An underwater drone is nose-heavy and needs lift under its hood, on the flat roof of its pressure hull.

Datum: on the roof's centre line, at the front of the handle's foot.
- Net lift in sea water: at least 1.2 N.
- The hood's underside is an arch across the drone. At 80 mm ahead it is 22.5 mm above the roof in the middle and 4.6 mm at 120 mm out. At 30 mm ahead it is 27.5 mm in the middle and 6.6 mm at 128 mm out.
- Nothing may reach aft of the datum. The handle leans forward above its foot: 20 mm above the roof its front is 1.5 mm ahead of the datum.
- The roof is flat to 90 mm each side, and painted.
- Depth 100 m, so 10 bar; it must neither crush nor soak.
- It stays in place for the drone's life.
- 20 a year.

Lift comes from volume, and the arch decides where volume fits. A 20 mm sheet, planed to 19 mm, uses most of the height in the middle and still leaves a wide plan.

At 66 mm ahead of the datum the arch is 20 mm high out to about 55 mm; at 28 mm ahead, to about 76 mm. The outline follows those points: 110 mm wide in front, widening to 152 mm, then straight to a rear edge 2 mm short of the handle's foot, which leaves over 0.5 mm to the leaning handle at the foam's top. That makes 170 cm³. With foam of 0.2 g/cm³ the net lift is 170 × 0.825 = 140 g, or 1.4 N.

The planing is for the front corners. At the full 20 mm they would clear the arch by under 0.5 mm, which the glue and the sheet's tolerance can use up; at 19 mm they clear it by over 1 mm.

The foam is rigid and closed-cell, rated for 20 bar, twice the pressure at depth. Soft foam would shrink and lose its lift on the way down.

The piece is flat with square edges, so a router cuts it from sheet without a mould. A laser won't do: rigid foam of this kind is mostly PVC or polyurethane, which chars at this thickness and gives off poisonous fumes. The corners have 4 mm radii, as sharp foam corners crumble. It is glued to the roof, so it needs no holes.

The model, in FreeCAD:

```python
"""Nose float. x runs across the drone, y aft and z up from the roof; the brief's datum lies at y = 160."""

import FreeCAD as App
import Part
from FreeCAD import Vector

UP = Vector(0, 0, 1)


def both_sides(points):
    """A half outline, x from the middle, completed by its mirror image."""
    return [*points, *[(-x, y) for x, y in reversed(points)]]


FOAM_T = 19  # planed from 20 mm sheet, to clear the hood
NOSE_FOAM_PLAN = [(55, 94), (76, 132), (76, 158)]


def make_foam(plan, thickness=FOAM_T):
    points = [Vector(x, y, 0) for x, y in plan]
    foam = Part.Face(Part.makePolygon(points + points[:1])).extrude(UP * thickness)
    corners = [e for e in foam.Edges if e.BoundBox.ZLength > thickness / 2]
    return foam.makeFillet(4, corners)


result = make_foam(both_sides(NOSE_FOAM_PLAN))
Part.show(result)
```
